Seven ring-shaped pieces must turn as one front wheel on a robot's 20 mm shaft. z runs outboard from the shaft's inner shoulder.

- The stack, all with 38 mm bores and, but for the plain ring, 6 mm keyways: disc 11 mm, belt pulley 18, disc 11, plain ring 32, disc 11, ring 18, disc 11. It starts at z = 5.5. Both end discs have a recess 52 mm across and 5 mm deep.
- Bearings: two of 20 × 32 × 7 mm. Their inner rings run between shaft faces at z = 0 and 124, with about 0.5 mm of play.
- Torque: 11.8 N·m from the pulley to the discs.
- Pull: up to 760 N at z = 25.5 and 300 N at z = 97.5; ground load 392 N at either, at right angles.
- Mud and water. The discs must be replaceable.
- 80 a year.

One tube, turned from 6061-T6 and black anodised, carries the stack between a flange and a circlip. The flange is 48 mm across and 5.5 mm thick, and sits in the first disc's recess. The stack ends at z = 117.5 and the groove begins at 118.3. That 0.8 mm takes up the scatter of seven thicknesses.

The hub is 123.5 mm long, which leaves the bearings 0.5 mm of play. Each is pressed to a shoulder at one end, with a 28 mm bore between. The wall is 5 mm, and bending under 760 N and 392 N together stays below 5 MPa in the plain tube.

The keyways are the delicate spot. They are 3.5 mm deep and leave 1.5 mm of wall. Their floor is 15.5 mm from the axis and the bearing seats reach 16 mm, so a keyway run into a seat would break through. Two 36 mm keyways therefore stop 1 mm short of the seats, one under each pair of discs.

The model, in CadQuery:

```python
"""Wheel hub."""

import cadquery as cq

BOTH = (-1, 1)
EDGE = 0.5  # lead-in chamfer
RING_FIT = 0.01
KEYWAY = {3: (1.8, 1.4, 3), 4: (2.5, 1.8, 4), 6: (3.5, 2.8, 6), 8: (4, 3.3, 7)}  # DIN 6885: depth in shaft and hub, and the key's height, by its width
WHEEL_KEY = (6, 36)  # under the standard's size, for its hub is a tube
HUB_CLIP = (36, 1.85, 1.75, 4.2, 5.8)
MAIN_X, FLIPPER_X = 232, 304
DISC_T, DISC_GAP = 12, 26
DISC_X = [x + k * (DISC_GAP + DISC_T) / 2 - DISC_T / 2 for x in (MAIN_X, FLIPPER_X) for k in BOTH]  # inboard faces
DISC_RECESS = (52, 5)
HUB_D = 38
HUB_BORE = 28
HUB_FLANGE = (48, 5.5)
HUB_X = DISC_X[0] + DISC_RECESS[1] - HUB_FLANGE[1]
STACK_PLAY = 0.8  # between the last disc and the circlip's groove: it takes up the scatter of the seven pieces on a front hub
WHEEL_CLIP_X = DISC_X[3] + DISC_T - DISC_RECESS[1] + STACK_PLAY
WHEEL_HUB_L = DISC_X[3] + DISC_T + 1 - HUB_X
WHEEL_BEARING = (20, 32, 7)  # 6804


def stepped(start, *steps, bore=False, edge=EDGE):
    """(radius, z) along turned diameters, each given as (diameter, end), with their open edges chamfered."""
    sign, points = -1 if bore else 1, []
    for k, (d, end) in enumerate(steps):
        for z, beside, way in ((steps[k - 1][1] if k else start, k - 1, 1), (end, k + 1, -1)):
            c = min(edge, sign * (d - steps[beside][0]) / 5) if 0 <= beside < len(steps) else edge
            points += [(d / 2 - sign * c, z), (d / 2, z + way * c)][::way] if c > 0 else [(d / 2, z)]
    return points


KEY_IN = WHEEL_BEARING[2] + 1 + WHEEL_KEY[1] / 2  # a keyway ends short of the bearing's seat
WHEEL_KEYS = (KEY_IN, WHEEL_HUB_L - KEY_IN)


def hub_profiles(length):
    """A hub's outside and bore: each bearing is pressed to a shoulder."""
    ring = WHEEL_BEARING[1] - RING_FIT
    return (stepped(0, HUB_FLANGE, (HUB_D, length)),
            stepped(0, (ring, WHEEL_BEARING[2]), (HUB_BORE, length - WHEEL_BEARING[2]), (ring, length), bore=True, edge=0.3))


outside, bore = hub_profiles(WHEEL_HUB_L)
hub = cq.Workplane("XZ").polyline(outside + bore[::-1]).close().revolve(360, (0, 0, 0), (0, 1, 0))

clip_groove = (
    cq.Workplane("XY", origin=(0, 0, WHEEL_CLIP_X - HUB_X))
    .circle(HUB_CLIP[0])
    .circle(HUB_CLIP[0] / 2)
    .extrude(HUB_CLIP[1])
)

key_depth, _, key_height = KEYWAY[WHEEL_KEY[0]]
keyways = (
    cq.Workplane("YZ", origin=(HUB_D / 2 - key_depth, 0, 0))
    .pushPoints([(0, z) for z in WHEEL_KEYS])
    .slot2D(WHEEL_KEY[1], WHEEL_KEY[0], 90)
    .extrude(key_height)
)

result = hub.cut(clip_groove).cut(keyways)
```
